- Covers the belt drive on the side of a paint robot's forearm and seals it to IP54.
- Datum: the wrist's tilt axis, where it meets the forearm's flat side face.
- Side face: round the axis its edge has a 36.5 mm radius; toward the elbow it ends in a step 162 mm behind the axis.
- Threads in the face, M3, as distance behind the axis and to either side: (−32.7, 0), (0, ±32.7), (68, ±32.7), (132, ±32.7), (153, ±26).
- Gasket: 0.8 mm when squeezed.
- Drive below: pulleys on the axis and 114 mm behind it, up to 25 mm across; flanges reach 13.8 mm and a shaft end 14 mm above the face.
- Fixed parts below: in a 60 mm recess round the axis, a bearing cover 59.6 mm across that stands 2.5 mm above the face, its hub and screw heads 5.5 mm, with 12 mm scallops round the three nearest threads; from 76 to 137 mm behind the axis, a motor plate 61 mm wide that stands 4 mm above the face, its screw heads 5.7 mm.
- Must show the maker's name.
- Knocks, wiping and overspray; no working load.
- Make 300 a year.

The highest moving point is 14 mm above the face, so the hollow is 16.1 mm high. That leaves 2.1 mm over the shaft end and 2.3 mm over the pulley's flanges, enough for the scatter of a casting.

Sand-cast A356 suits 300 a year. It gives a domed shape that sheds paint and wipes clean, with walls of about 3.4 mm that stand knocks. A folded sheet box would have corners and seams that collect paint.

The sides lean in as they rise, which also serves as draft. Nine bosses, about 9 mm tall, stand in the hollow. With straight sides they would drag on the sand as the pattern is drawn, so they have 2° of draft: they are 10 mm across at the joint and 10.6 mm at the root. The screw heads sit low in 6.5 mm pockets, with 3.7 mm of metal under them, and press on the joint close to its edge.

The joint face is milled flat for the gasket. A raised strip, 71 × 13 mm on top, bears the maker's name; ahead of it are a curved boss and two small badge holes. Casting and paint alone would leave the strip blank, so the name is pad-printed on it after painting, in two-part ink that stands wiping.

The model, in CadQuery:

```python
"""Near forearm cover, in the forearm's coordinates: the wrist's tilt axis runs along x at y = -340, z = 0,
the forearm's side face is x = 42, and the elbow lies toward +y."""

import math
import cadquery as cq

FOREARM_LENGTH = 340
J5 = (-FOREARM_LENGTH, 0)  # y, z in the forearm
FAR_OFF = 600  # beyond every piece


def near(x, y=0, z=0):
    """A workplane across the tilting axes that looks along +x; its u, v are y, z."""
    return cq.Workplane("YZ", origin=(x, y, z))


def polar(r, angle, u=0, v=0):
    return (u + r * math.cos(math.radians(angle)), v + r * math.sin(math.radians(angle)))


def rounded(at, corners):
    """The outline round these circles (u, v, radius), which follow each other anticlockwise."""
    normals = []
    for (u0, v0, r0), (u1, v1, r1) in zip(corners, [*corners[1:], corners[0]]):
        normals.append(math.degrees(math.atan2(v1 - v0, u1 - u0) - math.acos((r0 - r1) / math.hypot(u1 - u0, v1 - v0))))
    u, v, r = corners[0]
    outline = at.moveTo(*polar(r, normals[-1], u, v))
    for k, (u, v, r) in enumerate(corners):
        a, b, (u1, v1, r1) = normals[k - 1], normals[k], corners[(k + 1) % len(corners)]
        outline = outline.threePointArc(polar(r, a + (b - a) % 360 / 2, u, v), polar(r, b, u, v)).lineTo(*polar(r1, b, u1, v1))
    return outline.close().val()


def even(rows, count):
    """Rows at even steps, on curves that pass through the given ones and never overshoot them."""
    steps = [math.hypot(b[0] - a[0], max(abs(v - u) for u, v in zip(a[1:], b[1:]))) for a, b in zip(rows, rows[1:])]
    rates = [[(v - u) / h for u, v in zip(a, b)] for a, b, h in zip(rows, rows[1:], steps)]
    slopes = [rates[0], *([2 * p * q / (p + q) if p * q > 0 else 0 for p, q in zip(a, b)] for a, b in zip(rates, rates[1:])), rates[-1]]
    out = []
    for i in range(count):
        s, k = i * sum(steps) / (count - 1), 0
        while k < len(steps) - 1 and s > steps[k]:
            s, k = s - steps[k], k + 1
        t, h = s / steps[k], steps[k]
        out.append([(1 + 2 * t) * (1 - t) ** 2 * a + t * (1 - t) ** 2 * h * p + t * t * (3 - 2 * t) * b + t * t * (t - 1) * h * q
                    for a, b, p, q in zip(rows[k], rows[k + 1], slopes[k], slopes[k + 1])])
    return out


def lofted(wires, ruled=False):
    """A solid through these outlines."""
    return cq.Workplane(obj=cq.Solid.makeLoft(wires, ruled))


CLEARANCE = 3.4  # ISO 273 medium, for M3
POCKET = 6.5
GASKET_GAP = 0.8
FOREARM_HALF = 42
FOREARM_RADIUS = 36.5
COVER_END, COVER_CORNER = -179, 10
NEAR_COVER_ROWS = ((-3, 0.2, -1), (5, 0.9, 4), (10, 4, 10), (15.5, 11, 17), (19.5, 21, 25))  # height, inset, set-back of the rear end
FOREARM_COVER_WALL = 3.4
COVER_BOSS, COVER_BOSS_DRAFT = 10, 2  # diameter at the joint, and draft in degrees
NAME_STRIP = (72, 14, 1.5, -266)  # length, width, corner radius, centre y
ARC_BOSS = (-300, 21, 36, 5)  # centre y, radius, half angle, width
BADGE_HOLES, BADGE_HOLE = ((-313, 7), (-313, -7)), (2, 1.5)  # diameter, depth
COVER_EDGE = 32.7
FOREARM_COVER_SPOTS = ((-FOREARM_LENGTH - COVER_EDGE, 0), *((y, side * z) for y, z in ((-FOREARM_LENGTH, COVER_EDGE), (-272, COVER_EDGE), (-208, COVER_EDGE), (-187, 26)) for side in (1, -1)))
SCREW_GRIP = 4.5  # the heads bear this much above the forearm's side face


def forearm_cover_skin(rows, wall=0):
    def outline(height, inset, back):
        corner = FOREARM_RADIUS - COVER_CORNER - 0.8 * inset
        return rounded(near(FOREARM_HALF + height), ((*J5, FOREARM_RADIUS - inset), *((COVER_END - COVER_CORNER - back, z, COVER_CORNER - 0.2 * inset) for z in (-corner, corner))))

    rows = [(height - wall * k / (len(rows) - 1), inset + wall * (1 - 0.08 * k), back + wall) for k, (height, inset, back) in enumerate(rows)]
    return lofted([outline(*row) for row in even(rows, 16)])


def forearm_cover_room(rows):
    """The hollow, less the screws' bosses: cones that widen from the joint, which is halfway up them, toward the roof."""
    joint = FOREARM_HALF + GASKET_GAP
    lean = joint * math.tan(math.radians(COVER_BOSS_DRAFT))
    room = forearm_cover_skin(rows, FOREARM_COVER_WALL)
    for y, z in FOREARM_COVER_SPOTS:
        room = room.cut(cq.Workplane(obj=cq.Solid.makeCone(COVER_BOSS / 2 - lean, COVER_BOSS / 2 + lean, 2 * joint, cq.Vector(0, y, z), cq.Vector(1, 0, 0))))
    return room


def name_strip(top):
    """The raised strip, on which the name is printed after painting."""
    length, width, r, y = NAME_STRIP
    foot = cq.Sketch().rect(length, width).vertices().fillet(r)
    head = cq.Sketch().rect(length - 1, width - 1).vertices().fillet(r - 0.5)
    return near(top - 1, y).placeSketch(foot, head.moved(cq.Location(cq.Vector(0, 0, 1.8)))).loft(ruled=True)


def arc_boss(top):
    """The curved boss ahead of the strip."""
    y, r, angle, width = ARC_BOSS
    a, b = 180 - angle, 180 + angle

    def outline(height, half):
        return (
            near(height, y)
            .moveTo(*polar(r + half, a))
            .threePointArc(polar(r + half, 180), polar(r + half, b))
            .threePointArc(polar(half, b + 90, *polar(r, b)), polar(r - half, b))
            .threePointArc(polar(r - half, 180), polar(r - half, a))
            .threePointArc(polar(half, a - 90, *polar(r, a)), polar(r + half, a))
            .close()
            .val()
        )

    return lofted([outline(top - 2.5, width / 2 + 0.5), outline(top + 1.5, width / 2 - 0.5)], True)


def bore(x, d, z0, z1, spots):
    return near(x + z0).pushPoints(spots).circle(d / 2).extrude(z1 - z0)


def make_near_forearm_cover():
    top = FOREARM_HALF + NEAR_COVER_ROWS[-1][0]
    return (
        forearm_cover_skin(NEAR_COVER_ROWS)
        .union(name_strip(top))
        .union(arc_boss(top))
        .intersect(near(FOREARM_HALF + GASKET_GAP).rect(2 * FAR_OFF, 2 * FAR_OFF).extrude(FAR_OFF))
        .cut(forearm_cover_room(NEAR_COVER_ROWS))
        # Clearance holes, with pockets for the heads
        .cut(bore(FOREARM_HALF, CLEARANCE, -0.1, SCREW_GRIP + 0.1, FOREARM_COVER_SPOTS))
        .cut(bore(FOREARM_HALF, POCKET, SCREW_GRIP, 20, FOREARM_COVER_SPOTS))
        .cut(bore(top, BADGE_HOLE[0], -BADGE_HOLE[1], 1, BADGE_HOLES))
    )


result = make_near_forearm_cover()
```
